76,800 a year: the feet that are welded to a vibrating roller's drums to knead clay.

The drum is S355, 243 mm in radius. Twelve pads stand in each ring, so their centres are 127 mm apart at the skin. They should sink at least 15 mm into the clay and come out without lifting it.

Scraper teeth pass on both sides of the middle rings and leave a lane 72 mm wide at its narrowest. The scraper's back stands at 269.5 mm radius.

A single pad may have to carry 23 kN on a stone, and 3.6 kN of drive force along the ground. Stones and sand wear it all its life.

Number and wear decide this one. At 76,800 a year dies pay, and a forging needs no machining. 42CrMo4 cools in air to about 280 HB, harder than the drum's steel; the price is preheating before it is welded.

The pad is 18.5 mm high, to 261.5 mm radius, which leaves 8 mm under the scraper's back. Its foot is 90 mm round the drum and 60 mm along it, so the scraper teeth pass 6 mm or more away.

The flanks that enter and leave the soil slope by about 41 degrees, so the pad rolls out of the clay. The side flanks slope by 9 degrees, which also serves as draft in the die. The top is about 55 × 48 mm inside its rounded edges: 23 kN on all of it is 8.7 MPa. A stone's tip bears on far less, but hard stone crushes at about 300 MPa and this steel yields at about 600, so wear matters, not strength.

The underside is forged to the drum's radius, so it sits without a gap. A steep 3 mm land round the drum's way, 2 mm of it below its rounded edge, gives the weld an edge.

Hot steel does not fill a die's sharp corners, so the top's edges, the corners between the flanks and the land's upper edges have a radius of 3 mm. Only the foot's own edge is sharp: the dies part there, and the flash is trimmed off.

CAD program (CadQuery, mm):

```python
"""Pad."""

import math
import cadquery as cq

AXLE_Z = 261.5
DRUM_R = 243
PAD_BASE, PAD_TOP = (90, 60), (56, 53)  # round the drum, along it
PAD_RADIUS = 3  # hot steel does not fill a die's sharp corners


def both_sides(points):
    """The right half of a symmetric outline, completed."""
    return [*points, *[(-x, z) for x, z in reversed(points)]]


def along(a, b, x):
    """The height at x of the line through a and b."""
    return a[1] + (b[1] - a[1]) * (x - a[0]) / (b[0] - a[0])


def prism(plane, points, start, end):
    """An outline on a plane, from start to end along the plane's normal."""
    return cq.Workplane(plane).workplane(offset=start).polyline(points).close().extrude(end - start)


SIDE, END = "YZ", "XZ"  # seen from +x: (y, z); seen from -y: (x, z)


def pad_cylinder(radius):
    """The drum's round under a pad; the pad's origin is on the shell."""
    return cq.Workplane("XZ", origin=(0, 100, -DRUM_R)).circle(radius).extrude(200)


PAD_SAG = DRUM_R - math.sqrt(DRUM_R**2 - (PAD_BASE[0] / 2) ** 2)


def pad_body():
    """A pad with its hollow underside filled, and its foot run on 3 below the skin for the drum's round to cut."""
    high = AXLE_Z - DRUM_R
    size = lambda k, z: along((-PAD_SAG, PAD_BASE[k]), (high - 1, PAD_TOP[k]), z) / 2
    foot = size(0, -PAD_SAG)
    return (
        prism(END, both_sides([(foot + 0.4, -3 - PAD_SAG), (foot - 0.4, 3 - PAD_SAG), (size(0, high + 2), high + 2)]), -50, 50)
        .intersect(prism(SIDE, both_sides([(size(1, -10), -10), (size(1, high + 2), high + 2)]), -60, 60))
        .intersect(pad_cylinder(AXLE_Z))
        .edges()
        .filter(lambda e: e.Center().z > -PAD_SAG - 1)  # all but the foot's edge, where the dies part
        .fillet(PAD_RADIUS)
    )


result = pad_body().cut(pad_cylinder(DRUM_R))
```
